Two servo motors in a robot's forearm mount on this plate, which also closes the oil-filled gear room behind it. Measured outward and up from the forearm's axis, the motors sit at (61.8, 25.5) and (64.8, -25.5) mm. Each is 50 mm square, with a 40 mm pilot 2.5 high, four M3 screws on a 58 mm circle, and a 17.6 mm pinion that must pass through. An O-ring in the motor's face seals on the plate round the pilot; its groove is 45.5 mm across outside. Flange sealant closes the joint between plate and gear housing. The motors' faces lie 8 mm in front of the gear housing. That housing has M4 threads at (56, 0) and (98, ±38), and 4 mm pins standing 3 mm out at most, a round one at (73, 39) and a diamond one at (76, -39). The box around it leaves ±52.5 mm of height and starts 34 mm from the axis. Motor torque is 0.9 N m, three times that at peak. We build 400 a year.

The 8 mm is given, so the part starts as 8 mm 6061 plate. The laser cuts the outline, and milling from both sides adds the seats that set the gear centres.

Each motor gets a 40 mm pilot bore 2.8 deep, then a 20 mm way for its pinion. The M3 threads are blind, 5 mm deep: oil stands behind the plate, and a through thread would leak along the screw.

The two pins fix the plate to the housing, so both gear meshes return after service. Their holes are only 3 mm deep because they lie behind the motors' pilot bores, and a deeper one would break through.

One M4 screw sits between the motors, partly under their flanges. All three heads are therefore sunk, with 3.5 mm of plate under them, and end 0.5 below the motor face. Over the housing's thread at (56, 0), the middle counterbore would cut 0.6 mm into the face under the upper motor's O-ring groove, up to where the rubber bears, and that seal would have no margin. This screw therefore sits 3 mm nearer the axis, at (53, 0), which leaves 0.2 mm of face outside the groove.

The plate fits only a housing whose middle thread moves with it, so the housing's designer is asked to put that thread at (53, 0) and to tap it 9 mm deep instead of 10. The M4 x 12 screw reaches 8.5 mm into it, and the shorter hole keeps 1.8 mm of metal before a 6 mm dowel hole that crosses beyond its end.

The outline runs from 37 to 104 mm off the axis and ±51 high. That backs both motors to within 0.2 mm of their edges, and its outer corners are cut off to follow the rounded box.

The model, in CadQuery:

```python
"""Wrist motor plate. Carries both wrist motors and closes their spur room.
The forearm's axis is at x = y = 0; outward is -x and up is +y. The motors' faces lie on z = 0, the gear housing on z = 8"""

import math
import cadquery as cq

PITCH = {3: 0.5}
CLEAR = {4: 4.5}
SINK = {4: 8}
DRILL_POINT = 140
MODULE = 0.8
PINION_TEETH = 20
WHEEL_TEETH = 30
MOTOR_PLATE = 8
CENTRES = MODULE * (PINION_TEETH + WHEEL_TEETH) / 2
TAIL_OUT = -104
WRIST_MOTOR_Z = 25.5
SPUR_SWING = 16
J5_PINION_Y = -81
J6_PINION_Y = -84

MOTOR_PILOT = (40, 2.5)  # across, high
MOTOR_BOLTS = (3, 58)  # thread, circle


def polar(r, angle, centre=(0, 0)):
    return centre[0] + r * math.cos(math.radians(angle)), centre[1] + r * math.sin(math.radians(angle))


def point_of(d):
    return d / 2 / math.tan(math.radians(DRILL_POINT / 2))


def spun(profile):
    """A solid of revolution from (radius, height) corners."""
    return cq.Workplane("XZ").polyline(profile).close().revolve(360, (0, 0, 0), (0, 1, 0)).val()


def tap(thread, depth):
    """A thread and the hole under it, upward from z = 0."""
    core, deep = thread - PITCH[thread], depth + 3 * PITCH[thread]
    return spun([(0, -0.2), (thread / 2, -0.2), (thread / 2, depth), (core / 2, depth), (core / 2, deep), (0, deep + point_of(core))])


def ream(d, depth):
    """A dowel hole, downward from z = 0."""
    r = d / 2
    return spun([(0, 0.2), (r, 0.2), (r, -depth), (r - 0.1, -depth), (r - 0.1, -depth - 0.6), (0, -depth - 0.6 - point_of(d - 0.2))])


PINION_Z = WRIST_MOTOR_Z - CENTRES * math.sin(math.radians(SPUR_SWING))
WRIST_PINIONS = [(J5_PINION_Y, PINION_Z), (J6_PINION_Y, -PINION_Z)]
WRIST_MOTORS = [polar(CENTRES, hand * SPUR_SWING, p) for p, hand in zip(WRIST_PINIONS, (1, -1))]
PLATE_SCREWS, PLATE_DOWELS = [(-53, 0), (-98, 38), (-98, -38)], [(-73, 39), (-76, -39)]  # the first one's head clears the upper motor's O-ring groove
WRIST_PLATE_OUTLINE = [(-37, -51), (-37, 51), (-92, 51), (TAIL_OUT, 42), (TAIL_OUT, -42), (-94, -51)]

blank = cq.Workplane("XY").polyline(WRIST_PLATE_OUTLINE).close().extrude(MOTOR_PLATE).edges("|Z").fillet(3)

# motor pilots, with a lead-in, and pinion ways
piece = (
    blank.pushPoints(WRIST_MOTORS).circle(MOTOR_PILOT[0] / 2).cutBlind(MOTOR_PILOT[1] + 0.3)
    .faces("<Z").edges(cq.selectors.RadiusNthSelector(-1)).chamfer(0.3)
    .pushPoints(WRIST_MOTORS).circle(20 / 2).cutThruAll()
)

# Its threads are blind, as oil stands behind the plate.
thread, circle = MOTOR_BOLTS
motor_tap = tap(thread, 5)
for centre in WRIST_MOTORS:
    for angle in (45, 135, 225, 315):
        piece = piece.cut(cq.Workplane(obj=motor_tap.moved(cq.Location((*polar(circle / 2, angle, centre), 0)))))

# screws, with their heads on the motors' side
piece = (
    piece.pushPoints(PLATE_SCREWS).circle(CLEAR[4] / 2).cutThruAll()
    .pushPoints(PLATE_SCREWS).circle(SINK[4] / 2).cutBlind(4.5)
)

# dowels
dowel = ream(4, 3)
for x, y in PLATE_DOWELS:
    piece = piece.cut(cq.Workplane(obj=dowel.moved(cq.Location((x, y, MOTOR_PLATE)))))

result = piece
```
